This shell holds one wrist drive of a small robot arm and is itself turned by the joint before it, whose axis is square to its own. Measured from where the axes cross, the previous joint's flange lies 51 mm out, with a Ø56 bore 8 mm deep, six M3 holes on Ø66 and a Ø3 dowel. The drive enters from below: its Ø60 flange seats 23 mm under the crossing, with six M3 threads on Ø53 and a dowel, its Ø40 body goes on upwards, and leads stand out to 28 mm radius at 60° from the neck. A Ø90 output flange turns 67.5 mm below the crossing. A snap cover with a Ø83.5 skirt and barbs at 0 and ±105° closes the top, on a rim 56 mm up that falls 33 mm away from the neck; 5 mm wire bundles leave at 128° and -54°. A brake stop sends 21 N m through the shell. We need 200 a year, without moulds.

The shape is a barrel crossed by a neck, with a floor halfway down, so nylon powder printing in PA12 makes it in one piece with no tool.

The barrel is Ø90 with 3 mm walls. Its mouth stops 0.8 mm short of the turning flange. The drive seats against an 8.5 mm bulkhead, with a 4 mm rib at each screw to carry the load into the wall. The M3 screws come from above through headed brass sleeves, 8 mm long, melted into the six Ø6 holes; without them the Ø5.5 screw heads would drop through. A 14 mm keyway lets the leads slide through with the drive.

The neck is Ø75 outside and Ø47.5 inside. That thick wall is there for the six Ø4 insert holes on Ø66, which keep 2.5 mm of nylon outside them. In torsion it is hardly loaded: 21,000 / 69,500 = 0.3 MPa. A Ø55.5 spigot, 4 mm high, centres it in the flange with 0.5 mm of play, which suits a print.

Pockets in the bore take the cover's barbs, and two headed posts on the wall hold the wire ties.

CAD program (FreeCAD, mm):

```python
"""Wrist housing."""

import math

import FreeCAD as App
import Part
from FreeCAD import Vector

BARREL_D, TUBE_D, BLEND = 90, 75, 5
BARREL_WALL = 3
BARREL_R, BORE_R = BARREL_D / 2, BARREL_D / 2 - BARREL_WALL
MOUTH, RIM, NECK = 67, 56, 51
MOUTH_RELIEF = 0.3  # a print stands this much further off the flange that turns under it
SLOTS = ((54, 22.5, 12), (-54, 22.5, 12), (180, 46.5, 15))  # angle, drop below the rim, width
SLOT_H = 5.5
BULKHEAD_T, RIB_T, RIB_L = 8.5, 4, 20  # a rib stands behind each bulkhead screw
KEYWAY_W, KEYWAY_R = 14, 29  # in this part's bulkhead: the leads of motor and brake lie in it as the cartridge slides in
WINDOW_D, WINDOW_Z = 22, 15
BUNDLE_D = 5.2
POST_R = 38.3
POST_H = 8
TIE_T = 0.8
PRINT_PLAY = 0.5  # on the diameter, where a print slides over another piece
RIM_HIGH_X, RIM_LOW_X, RIM_DROP, RIM_BEND = 29, -36, 33, 20
NOTCH_ANGLE = 128
NOTCH_H = 10
LIP_DROP = 41
BARB_ANGLES = (0, 105, -105)
BARB_ARC = 8
BARB_DROP = 13
BARB_L = 4.4
LEAD_IN = 0.9
FLANGE_BACK = 44
LEAD_ANGLE = 60
SHELL_SCREWS = 6
SHELL_ANGLE = 30
SLEEVE_L = 8
SLEEVE_RIM = 1.25
INSERT_HOLE, INSERT_L, INSERT_HEAD, INSERT_HEAD_T = 4, 6, 6, 0.8
DOWEL_D = 3
DOWEL_L = 8

# The sizes of the small cartridge
CAN_D, FLANGE_D = 40, 60
SHELL_PCD, SLEEVE_D = 53, 6
LINK_PCD, LINK_N, PILOT_D = 66, 6, 56

ORIGIN, X_AXIS, Y_AXIS, Z_AXIS = Vector(0, 0, 0), Vector(1, 0, 0), Vector(0, 1, 0), Vector(0, 0, 1)


def polar(r, angle, z=0):
    return Vector(r * math.cos(math.radians(angle)), r * math.sin(math.radians(angle)), z)


def circle(pcd, count, start=0, z=0):
    """The points of a bolt circle."""
    return [polar(pcd / 2, start + k * 360 / count, z) for k in range(count)]


def section(corners):
    """The face through (r, z) corners, in the XZ plane."""
    points = [Vector(r, 0, z) for r, z in corners]
    return Part.Face(Part.makePolygon(points + points[:1]))


def barrel_cylinder(r, bottom, top):
    """A cylinder about the barrel's axis, with its seam away from the neck."""
    return Part.makeCylinder(r, top - bottom, Vector(0, 0, bottom)).rotated(ORIGIN, Z_AXIS, 180)


def rim_level(angle):
    """How far the rim lies below its highest, at that angle from the tube."""
    share = (RIM_HIGH_X - polar(BORE_R, angle).x) / (RIM_HIGH_X - RIM_LOW_X)
    return -RIM_DROP * min(max(share, 0), 1)


def above_rim(z):
    """All that lies above the parting of barrel and cap."""
    side = section([(BARREL_R + 1, z + 30), (-BARREL_R - 1, z + 30), (-BARREL_R - 1, z - RIM_DROP), (RIM_LOW_X, z - RIM_DROP),
                    (RIM_HIGH_X, z), (BARREL_R + 1, z)])
    block = side.translated(Vector(0, -BARREL_R - 1, 0)).extrude(Vector(0, 2 * (BARREL_R + 1), 0))
    bends = [e for e in block.Edges
             if abs(e.CenterOfMass.y) < 1 and RIM_LOW_X - 1 < e.CenterOfMass.x < RIM_HIGH_X + 1]
    return block.makeFillet(RIM_BEND, bends)


def tie_post(angle, z):
    """A headed post on the barrel's wall, under wires that leave at that angle and height."""
    middle = z - (BUNDLE_D + POST_H) / 2
    pieces = []
    for length, rim in ((BORE_R + 0.5 - POST_R, 0), (TIE_T, TIE_T)):
        r = BUNDLE_D / 2 + rim
        straight = POST_H / 2 - r
        a = Vector(POST_R, r, middle - straight)
        b = Vector(POST_R, r, middle + straight)
        c = Vector(POST_R, -r, middle + straight)
        d = Vector(POST_R, -r, middle - straight)
        outline = Part.Wire([
            Part.LineSegment(a, b).toShape(),
            Part.Arc(b, Vector(POST_R, 0, middle + POST_H / 2), c).toShape(),
            Part.LineSegment(c, d).toShape(),
            Part.Arc(d, Vector(POST_R, 0, middle - POST_H / 2), a).toShape(),
        ])
        pieces.append(Part.Face(outline).extrude(Vector(length, 0, 0)))
    return pieces[0].fuse(pieces[1]).removeSplitter().rotated(ORIGIN, Z_AXIS, angle)


def rim_edges(part, radius):
    """The edges on that radius which follow the sloping rim."""
    return [e for e in part.Edges
            if not isinstance(e.Curve, Part.Line)
            and RIM - LIP_DROP + 1 < e.CenterOfMass.z < RIM + 1
            and all(abs(math.hypot(p.x, p.y) - radius) < 0.01 for p in e.discretize(4))]


def bulkhead():
    """The floor that carries the cartridge, with its ribs; its seat is z = 0."""
    can, flange = (CAN_D + PRINT_PLAY) / 2, (FLANGE_D + PRINT_PLAY) / 2 + 0.2
    ring = section([(can, 0.5), (can + 0.5, 0), (BARREL_R, 0), (BARREL_R, BULKHEAD_T), (can, BULKHEAD_T)])
    # the seam lies in the keyway
    floor = ring.rotated(ORIGIN, Z_AXIS, LEAD_ANGLE).revolve(ORIGIN, Z_AXIS, 360)

    holes = [Part.makeCylinder(SLEEVE_D / 2, BULKHEAD_T, p) for p in circle(SHELL_PCD, SHELL_SCREWS, SHELL_ANGLE)]
    holes.append(Part.makeCylinder((DOWEL_D + PRINT_PLAY) / 2, BULKHEAD_T, polar(SHELL_PCD / 2, 180)))
    keyway = Part.makeBox(KEYWAY_R, KEYWAY_W, BULKHEAD_T, Vector(0, -KEYWAY_W / 2, 0))
    corners = [e for e in keyway.Edges
               if e.CenterOfMass.x > KEYWAY_R - 0.1 and abs(e.CenterOfMass.z - BULKHEAD_T / 2) < 0.1]
    holes.append(keyway.makeFillet(3, corners).rotated(ORIGIN, Z_AXIS, LEAD_ANGLE))
    for hole in holes:
        floor = floor.cut(hole)
    for p in circle(SHELL_PCD, SHELL_SCREWS, SHELL_ANGLE, SLEEVE_L):  # drawn as the sleeves' hot heads leave them
        floor = floor.cut(Part.makeCylinder(SLEEVE_D / 2 + SLEEVE_RIM, BULKHEAD_T, p))

    rib = section([(flange, 1), (flange, -RIB_L / 2), (BORE_R + 1, -RIB_L - 5), (BORE_R + 1, 1)])
    rib = rib.translated(Vector(0, -RIB_T / 2, 0)).extrude(Vector(0, RIB_T, 0))
    ribs = [rib.rotated(ORIGIN, Z_AXIS, SHELL_ANGLE + k * 360 / SHELL_SCREWS) for k in range(SHELL_SCREWS)]
    return floor.multiFuse(ribs).removeSplitter()


def barrel_room(floor, exits):
    """All that is taken out of a barrel: it leaves the wall, the tie posts, and the bulkhead."""
    room = above_rim(RIM).fuse(barrel_cylinder(BORE_R, floor, RIM + 1))
    room = room.makeChamfer(LEAD_IN, rim_edges(room, BORE_R))  # the lead-in for the cap

    pieces = [Part.makeCone(BORE_R + 1.8, BORE_R - 1, 2.8, Vector(0, 0, floor - 1))]
    for angle, drop, width in SLOTS:
        slot = Part.makeBox(BARREL_WALL + 4, width, SLOT_H, Vector(BORE_R - 2, -width / 2, RIM - drop - SLOT_H / 2))
        pieces.append(slot.rotated(ORIGIN, Z_AXIS, angle))
    for angle in BARB_ANGLES:
        z = RIM + rim_level(angle) - BARB_DROP
        pocket = section([(BORE_R - 1, z + 0.1), (BORE_R + 1, z + 0.1), (BORE_R + 1, z - BARB_L), (BORE_R - 1, z - BARB_L)])
        pocket = pocket.revolve(ORIGIN, Z_AXIS, BARB_ARC + 1)
        pieces.append(pocket.rotated(ORIGIN, Z_AXIS, angle - (BARB_ARC + 1) / 2))
    room = room.multiFuse(pieces)

    room = room.cut(bulkhead().translated(Vector(0, 0, FLANGE_BACK - MOUTH)))
    for angle, z in exits:
        room = room.cut(tie_post(angle, z))
    return room


def flange_holes():
    """Holes for the headed inserts and the dowel in the face that a link flange is screwed to; the face is z = 0."""
    down = Vector(0, 0, -1)
    holes = []
    for p in circle(LINK_PCD, LINK_N, 180 / LINK_N):
        holes.append(Part.makeCylinder(INSERT_HOLE / 2, INSERT_L + 1, p, down))
        holes.append(Part.makeCylinder(INSERT_HEAD / 2, INSERT_HEAD_T, p, down))
    holes.append(Part.makeCylinder((DOWEL_D + PRINT_PLAY) / 2, DOWEL_L / 2 + 1, Vector(LINK_PCD / 2, 0, 0), down))
    return holes


def blends(part):
    """The edges where a tube meets a barrel."""
    return [e for e in part.Edges if not isinstance(e.Curve, (Part.Line, Part.Circle))]


def at_neck_end(shape):
    return shape.rotated(ORIGIN, Y_AXIS, 90).translated(Vector(NECK, 0, 0))


# One barrel with its neck
barrel_floor = -MOUTH + MOUTH_RELIEF
housing = barrel_cylinder(BARREL_R, barrel_floor, RIM + 1)
housing = housing.fuse(Part.makeCylinder(TUBE_D / 2, NECK).rotated(ORIGIN, Y_AXIS, 90))
housing = housing.makeFillet(BLEND, blends(housing))

# The spigot on the neck's end, and the bore through both
spigot = (PILOT_D - PRINT_PLAY) / 2
pilot = Part.makeCylinder(spigot, 4)
pilot = pilot.makeChamfer(0.8, [e for e in pilot.Edges if e.CenterOfMass.z > 3.9])
housing = housing.fuse(at_neck_end(pilot))
neck_bore = Part.makeCylinder(spigot - 4, NECK + 5).rotated(ORIGIN, Y_AXIS, 90)
neck_bore = neck_bore.cut(barrel_cylinder(BARREL_R + 0.5, -BARREL_D / 2, BARREL_D / 2))
housing = housing.cut(neck_bore)
housing = housing.cut(Part.makeCylinder(WINDOW_D / 2 - 3, NECK, Vector(0, 0, WINDOW_Z - 5), X_AXIS))
for hole in flange_holes():
    housing = housing.cut(at_neck_end(hole))

# Where wires leave the barrel: the angle, and the height above the neck's axis
notch_exit = (NOTCH_ANGLE, RIM + rim_level(NOTCH_ANGLE) + NOTCH_H / 2)
wrist_exit = (SLOTS[1][0], RIM - SLOTS[1][1])
housing = housing.cut(barrel_room(barrel_floor, [notch_exit, wrist_exit]))

result = housing.removeSplitter()
Part.show(result)
```
